- The moving closure of a direct-acting relief valve: shuts off pump oil until pressure beats a spring.
- Datum: the seat face in the sleeve, plus toward the spring.
- Sleeve: hard 5 mm seat with a 45° edge; 12.4 mm outlet chamber from 0 to 6, open to tank; 11 mm guide bore from 6 to 17.
- Spring: 13 mm outside, 7.8 inside, bears at 20 with 16 to 420 N.
- Housing: a cone of 30° a side, 15.7 mm wide at 21, must stop the lift at 1.5 mm.
- Up to 40 l/min at 207 bar. The jet should not drag it shut, and it must not chatter.
- The spring chamber has no other drain.
- Mineral oil, filtered. 1,500 a year.

Wear at the seat decides the material. The spring's 420 N rests on a land of only 0.8 mm², about 530 MPa, so I use 100Cr6, turned, hardened through and ground.

A 90° cone matches the seat edge. It curves with a 1 mm radius into a flat deflector 10 mm across, which turns the jet square to the axis and takes away its closing pull.

The 10.97 mm guide has 0.03 mm of play in the bore and about 10 mm of engagement, so it also works as a damping piston. A 4 mm bore from the spring side ends in one 0.8 mm cross hole to the outlet chamber. This drains the spring chamber and throttles the oil that the piston moves.

A 15.7 mm flange carries the spring, and its 30° edge meets the housing's cone after 1.5 mm. It stays 1 mm off the sleeve when shut, as reserve for seat wear. A 7.5 mm spigot centres the spring.

The model, in CadQuery:

```python
"""Poppet, as seated. z = 0 lies 22 from the seat face, toward the spring; plus is the same way as in the brief."""

from math import radians, tan
import cadquery as cq

POINT = 140
LEAD = 30  # flange's edge, to match the housing's cone, a side
BREAK, ROOT_R = 0.3, 0.5  # chamfer on small turned edges; radius at hardened shoulders
SEAT_D = 5
SEAT_Z = -22
SEAT_LAND = 0.05
POINT_D = 2
CONE_D = 7
DEFLECTOR_D = 10
DEFLECTOR_R = 1
GUIDE_D, GUIDE_FROM = 10.97, -17
FLANGE_D, FLANGE_FROM, FLANGE_TO, FLANGE_EDGE = 15.7, -4, -2, 0.5
SPIGOT_D, SPIGOT_L, SPIGOT_R = 7.5, 4, 0.3  # centres the spring, with 0.15 of play a side
DRAIN_D, DRAIN_Z, ORIFICE_D = 4, -19.5, 0.8  # oil pumped through the orifice damps the poppet in 2 ms
ORIFICE_Z = DRAIN_Z + 1


def point_length(d, point=POINT):
    return d / 2 / tan(radians(point / 2))


def turned(profile):
    """Revolves an outline of (diameter, z) or (diameter, z, fillet), closed along the z axis."""
    ends = [(0, profile[-1][1]), (0, profile[0][1])]
    outline = list(dict.fromkeys([(d / 2, z) for d, z, *_ in profile] + ends))
    section = cq.Sketch().polygon(outline + outline[:1])
    for d, z, radius in (point for point in profile if len(point) == 3):
        section.reset().vertices(cq.selectors.NearestToPointSelector((d / 2, z, 0))).fillet(radius)
    return cq.Workplane("XZ").placeSketch(section.reset()).revolve(360, (0, 0, 0), (0, 1, 0))


def drilled(d, depth):
    """Outline of a drilled hole, down from z = 0."""
    return [(d, 0), (d, -depth), (0, -depth - point_length(d))]


def cone_z(d):
    """z at which the seated poppet's cone is d across."""
    return SEAT_Z - SEAT_LAND + (d - SEAT_D) / 2


top = FLANGE_TO + SPIGOT_L
poppet = turned([
    (POINT_D, cone_z(POINT_D)), (CONE_D, cone_z(CONE_D), DEFLECTOR_R), (DEFLECTOR_D, cone_z(CONE_D)),
    (DEFLECTOR_D, GUIDE_FROM - (GUIDE_D - DEFLECTOR_D) / 2), (GUIDE_D, GUIDE_FROM), (GUIDE_D, FLANGE_FROM, ROOT_R),
    (FLANGE_D, FLANGE_FROM), (FLANGE_D, FLANGE_TO - FLANGE_EDGE),
    (FLANGE_D - 2 * FLANGE_EDGE * tan(radians(LEAD)), FLANGE_TO),
    (SPIGOT_D, FLANGE_TO, SPIGOT_R), (SPIGOT_D, top - BREAK), (SPIGOT_D - 2 * BREAK, top)])

# The spring chamber drains to T through the poppet
drain = turned(drilled(DRAIN_D, top - DRAIN_Z)).translate((0, 0, top))
orifice = cq.Workplane("YZ", origin=(0, 0, ORIFICE_Z)).circle(ORIFICE_D / 2).extrude(DEFLECTOR_D)

result = poppet.cut(drain).cut(orifice)
```
